Each finger of a robot's claw hangs on two of these, one above and one below the claw's body.

- Datum: the pivot's axis, x toward the fingertips, y away from the claw's centre line.
- Pivot: a 6 mm hardened pin. The lever swings 25 degrees on it.
- The finger is held by two shoulder screws of 5 mm diameter at (50, -9.5) and (60, -11.5). Their shoulders are 10 mm long, and at least 3 mm must sit in the finger.
- With the claw wide open and its motor at full effort, the pivot loads one lever with 920 N along x and 400 N along y.
- The opposite finger's lever may come up to the centre line, at y = -23, when the claw is shut.
- Play at the joints shows at the fingertips.
- Outdoors, with knocks. 600 a year.

The load at the pivot bends the lever toward its two screws. At the nearer one the moment is 400 x 50 + 920 x 9.5 = 28.7 N m. The section there is about 14 mm wide, less the 5 mm hole, and 6 mm thick: close to 150 MPa. 7075-T6 has a yield near 500, which leaves room for knocks.

The screws are only 10 mm apart, so they hold the finger's angle with up to 3.5 kN each. On 5 x 6 mm that is 117 MPa. The 6 mm thickness also leaves 4 mm of the shoulder in the finger.

The outline wraps a radius of 8 mm round the pivot and 7 mm round the far screw, which keeps it 4.5 mm from the centre line. It is laser-cut. All three holes, 6.05 mm for the pivot and 5 mm for the screws, are then reamed in one set-up, since their spacing and fit decide the play at the tips.

The model, in CadQuery:

```python
"""Finger lever. Here x is measured from the arm's elbow and y from the claw's centre line, so the pivot's axis, the brief's datum, is at (170, 23)."""

import math
import cadquery as cq

PIVOT = (170, 23)
PIVOT_D = 6
LEVER_W = 16
LEVER_T = 6
LEVER_HOLES = [(220, 13.5), (230, 11.5)]
LEVER_PIN = (5, 10)


def outline(a, b):
    """The outline of a string drawn counter-clockwise round two circles (x, y, radius)."""
    along = math.atan2(b[1] - a[1], b[0] - a[0])
    lean = math.acos((a[2] - b[2]) / math.dist(a[:2], b[:2]))

    def on(c, t):
        return c[0] + c[2] * math.cos(t), c[1] + c[2] * math.sin(t)

    return (
        cq.Workplane("XY")
        .moveTo(*on(a, along + lean))
        .threePointArc(on(a, along + math.pi), on(a, along - lean))
        .lineTo(*on(b, along - lean))
        .threePointArc(on(b, along), on(b, along + lean))
        .close()
    )


lever = (
    outline((*PIVOT, LEVER_W / 2), (*LEVER_HOLES[1], LEVER_W / 2 - 1))
    .extrude(LEVER_T / 2, both=True)
    .faces(">Z")
    .workplane(origin=(0, 0, 0))
    .pushPoints([PIVOT])
    .hole(PIVOT_D + 0.05)
    .pushPoints(LEVER_HOLES)
    .hole(LEVER_PIN[0])
)

result = lever
```
